Each time an air-driven slide reaches its right end, a shock absorber's 12 mm plastic buffer meets this cover, at full load with a mean of about 1,040 N, and then a steel stop ring, 18 mm outside and 13 inside, lands round it with up to 393 N. Both are centred at (-24, 55.5), given as y back from the cylinder's bore axis and z up from the drive's base, with the bore at z = 24. The cover closes the end of an aluminium body that reaches from y = -36.5 to -16.5 and z = 26.5 to 66.5, and is held by M3 button-head screws at (-21.5, 62) and (-31.6, 40.8). A slide plate borders it at y = -16.5, and a band runs past below, its face 20.5 mm from the bore axis, square to a line 28° above level to the front. A year's need is 1,000.

Bare aluminium would be peened by the stop ring, so the cover is a solid C45 plate, laser cut, milled for the screw heads and blackened. Behind the buffer the body backs it fully. It therefore works in compression, not bending: 1,040 N on the buffer's flat, about 81 mm² clear of the upper screw's recess, is 13 MPa.

The upper screw lies 7 mm from the stop's centre, right under the ring. Its head must not be struck, so both heads sit in recesses 1.9 mm deep, which puts a 1.65 mm head 0.25 mm below the face. The 4.76 mm plate keeps 2.9 mm under them.

The outline follows the body, but stays 0.25 mm off the slide plate. Its lower edge slopes with the band and passes 0.6 mm above it, so it closes the body's channel without rubbing. The outer edges have a 0.6 mm bevel.

The model, in build123d:

```python
"""Side cover right."""

from math import cos, radians, sin
from build123d import *

BORE_Z = 24
SLOT_ANGLE = 28  # above level, toward the front
BED_N = 19
BAND_T = 1.5
BAND_N = BED_N + BAND_T
SLIDE_EDGE = -16.5
SIDE_FRONT = -36.5
SIDE_TOP = 66.5
SIDE_LOW = 26.5
SIDE_R = 2.5
COVER_T, COVER_GAP, COVER_LIP, COVER_BEVEL, COVER_SINK, COVER_SINK_D, COVER_HOLE = 4.76, 0.25, 0.6, 0.6, 1.9, 6.2, 3.3
UPPER_SCREW = (-21.5, 62)
PRESSER_SCREW_N = 35.8
SLOT_COS, SLOT_SIN = cos(radians(SLOT_ANGLE)), sin(radians(SLOT_ANGLE))


def slot(t, n):
    """y and z of a point t across the band and n out from the bore axis, square to the band's face."""
    return t * SLOT_SIN - n * SLOT_COS, BORE_Z + t * SLOT_COS + n * SLOT_SIN


def slope_at_y(n, y):
    return slot((y + n * SLOT_COS) / SLOT_SIN, n)


def slope_at_z(n, z):
    return slot((z - BORE_Z - n * SLOT_SIN) / SLOT_COS, n)


LOWER_SCREW = slot(0, PRESSER_SCREW_N)


def outline(points):
    """A face through (u, v) corners; a third number rounds that corner."""
    with BuildSketch() as sketch:
        with BuildLine():
            Polyline(*[p[:2] for p in points], close=True)
        make_face()
        for u, v, *radius in points:
            if radius:
                fillet(sketch.vertices().sort_by_distance((u, v, 0))[0], radius[0])
    face = sketch.face()
    return face if face.normal_at().Z > 0 else -face


def facing(point, way):
    """The place whose z axis points that way."""
    return Location(Plane(origin=point, x_dir=(0, 1, 0) if way[0] else (1, 0, 0), z_dir=way))


def cover_outline():
    edge, lip = SLIDE_EDGE - COVER_GAP, BAND_N + COVER_LIP
    return outline([(edge, SIDE_TOP, 1.2), (SIDE_FRONT, SIDE_TOP, SIDE_R), (SIDE_FRONT, SIDE_LOW, SIDE_R),
                    (*slope_at_z(lip, SIDE_LOW), 1.2), (*slope_at_y(lip, edge), 1.2)])


side = 1

with BuildPart() as cover:
    extrude(Plane.YZ * cover_outline(), COVER_T, dir=(side, 0, 0))
    chamfer(cover.faces().sort_by(Axis.X)[-1 if side > 0 else 0].edges(), COVER_BEVEL)
    with Locations(*[facing((side * COVER_T, *at), (side, 0, 0)) for at in (UPPER_SCREW, LOWER_SCREW)]):
        CounterBoreHole(COVER_HOLE / 2, COVER_SINK_D / 2, COVER_SINK)

result = cover.part
```
